- Inside a knee motor, wires climb between the spinning rotor and the housing's wall. This part keeps them off the rotor.
- Datum: motor axis and the housing's inner face.
- Rotor: radius 44, from height 7.5 to 20.
- Wall: inside radius 47.8, outside 49, top at 20.6.
- A lid 0.8 thick lies on the wall, with a notch 17.6 wide at each duct.
- Wires, by place: seven of 1.4 mm at 2 mm pitch; three of 1.8 mm spread over 12.9 mm between the outer centres; or one of 1 mm. They enter below and leave above.
- One design serves all three places.
- Warm, about 60 °C, with some grease; no load but the wires' spring.
- 6,000 a year.

There are only 3.8 mm between rotor and wall, so everything follows from the radial stack. The duct's inner face is curved at radius 44.6, which leaves 0.6 to the rotor. Its skin is 0.7, and 2.5 remains to the wall, enough for the 1.8 mm leads.

The housing's wall serves as the fourth side, so the duct is an open channel. It is 17.2 wide outside and about 15.6 inside at the wires; the three leads need 12.9 + 1.8 = 14.7, and the other two sets need less.

It reaches from height 6 to 21.2 and so covers the rotor's whole edge. At the top, two small ears hook 1 mm over the wall and set the height while the adhesive cures. They stand in the lid's notch, with 0.2 to spare on either side, so the lid still lies flat; at 0.6 thick they stay below its top.

PA6 flows into the thin skin and bears heat and grease. The core draws out radially, through the open side: the sides have 1.5° of draft that way, and none along the wires.

The part in build123d (millimetres):

```python
"""Wire duct. It keeps the wires off the rotor, and hangs by two ears on the housing's wall."""

from math import radians, tan
from build123d import *

POD_T = 31
WALL_R = 49
WALL_IN = 47.8
WALL_TOP = 20.6
DUCT_R = 44.6
DUCT_W = 17.2
DUCT_WALL = 0.7
DUCT_Z = 6
LID_T = 0.8


def lathe(*points):
    """A half section through (radius, z) points, to be turned about Z."""
    with BuildSketch(Plane.XZ) as section:
        with BuildLine():
            Polyline(*points, close=True)
        make_face()
    return section.sketch


def drafted(w, y0, y1, corner, z0, z1, draft=1.5, x=0):
    """Two rounded rectangles to loft between; the second is smaller by the draft."""
    less = abs(z1 - z0) * tan(radians(draft))
    with BuildSketch() as first:
        RectangleRounded(w, y1 - y0, corner)
    with BuildSketch() as second:
        RectangleRounded(w - 2 * less, y1 - y0 - 2 * less, corner - less)
    return [Pos(x, (y0 + y1) / 2, z0) * first.sketch, Pos(x, (y0 + y1) / 2, z1) * second.sketch]


def duct_room(inset, past=0):
    """The wire duct's outside, or a surface inset from it; it opens toward +x."""
    with BuildPart() as room:
        loft([Plane.YZ * s for s in drafted(DUCT_W - 2 * inset, DUCT_Z - past, WALL_TOP + LID_T - 0.2 + past, 0.3, WALL_R + past, DUCT_R - 2)])
        Cylinder(DUCT_R + inset, 3 * WALL_TOP, mode=Mode.SUBTRACT)
    return room.part


with BuildPart() as duct:
    add(duct_room(0))
    add(duct_room(DUCT_WALL, 1), mode=Mode.SUBTRACT)
    revolve(lathe((WALL_IN, 0), (WALL_R + 2, 0), (WALL_R + 2, POD_T), (WALL_R - 0.2, POD_T), (WALL_R - 0.2, WALL_TOP), (WALL_IN, WALL_TOP)), Axis.Z, mode=Mode.SUBTRACT)

result = duct.part
```
